- Arm that holds the push handle of a server lifter out behind its mast.
- Datum: where the arm's centreline meets an upright steel plate on the mast's back; the arm is welded there.
- Handle: a 20 mm tube in two halves that meet in the middle of the arm. It crosses horizontally, 137 mm behind the datum and 61 mm below it, and reaches 205 mm to each side.
- The hand control's holder is welded on the arm's upper face.
- The mains plug is parked on the arm's side, 80 mm along it. Its pins are 4.8 mm thick, 19 mm long and 19 mm apart, and go into rubber grommets that need an 8 mm hole and a 3 mm wall.
- Load: 250 N in any direction, also on one grip only.
- 500 a year.

A push down on one grip twists the arm: 250 N × 205 mm = 51 N m. A box tube takes that well and gives flat faces to weld to. In S235, 30 × 30 × 3, the twist comes to 12 MPa, and a forward push on one grip, with the same lever, bends the arm sideways at 19 MPa.

The 3 mm wall is also what the grommets need. The 24 mm inside leaves the plug's pins clear of the far wall. Two 8 mm holes, 19 mm apart, go through one side only.

The tube drops at 24°, so its mast end is sawn at that angle to lie flat on the plate. The handle's halves enter through a 20.25 mm cross hole 150 mm along, which places them for welding. Each half passes only one 3 mm wall, where 0.25 mm of play lets it tilt by about 4°, or 13 mm at its outer end, so a jig must hold the two in line. The tube runs on 28 mm past that hole's centre, 18 mm past its edge, so steel surrounds the joint. It is sawn, drilled, welded and powder coated.

The part in CadQuery (millimetres):

```python
"""Arm of the push handle, stood on its mast end: the datum is the origin, z runs along the arm and +x is its underside."""

import math
import cadquery as cq

TUBE_R = 4
STEM, STEM_WALL, BOW_HOLE = 30, 3, 20.25
STEM_L = 150
STEM_TAIL = 28
STEM_DROP = 24
PARK_AT = 80
PARK_HOLE = 8
PLUG_PINS = 19
SIDES = (-1, 1)


def tan(degrees):
    return math.tan(math.radians(degrees))


def bar(w, r, length):
    """Square bar with rounded corners, up to z = length."""
    return (
        cq.Workplane("XY", origin=(0, 0, -STEM))
        .rect(w, w)
        .extrude(length + STEM)
        .edges("|Z")
        .fillet(r)
    )


length = STEM_L + STEM_TAIL
tube = bar(STEM, TUBE_R, length).cut(
    bar(STEM - 2 * STEM_WALL, TUBE_R - STEM_WALL, length)
)

# The mast end, at z = 0, is mitred about y.
rise = STEM * tan(STEM_DROP)
mitre = (
    cq.Workplane("XZ")
    .polyline([(-STEM, -rise), (STEM, rise), (STEM, -2 * STEM), (-STEM, -2 * STEM)])
    .close()
    .extrude(STEM, both=True)
)

bow_hole = (
    cq.Workplane("XZ", origin=(0, 0, STEM_L))
    .circle(BOW_HOLE / 2)
    .extrude(STEM, both=True)
)

park_holes = (
    cq.Workplane("XZ", origin=(0, -STEM / 2, PARK_AT))
    .pushPoints([(0, s * PLUG_PINS / 2) for s in SIDES])
    .circle(PARK_HOLE / 2)
    .extrude(-(STEM_WALL + 1))
)

result = tube.cut(mitre).cut(bow_hole).cut(park_holes)
```
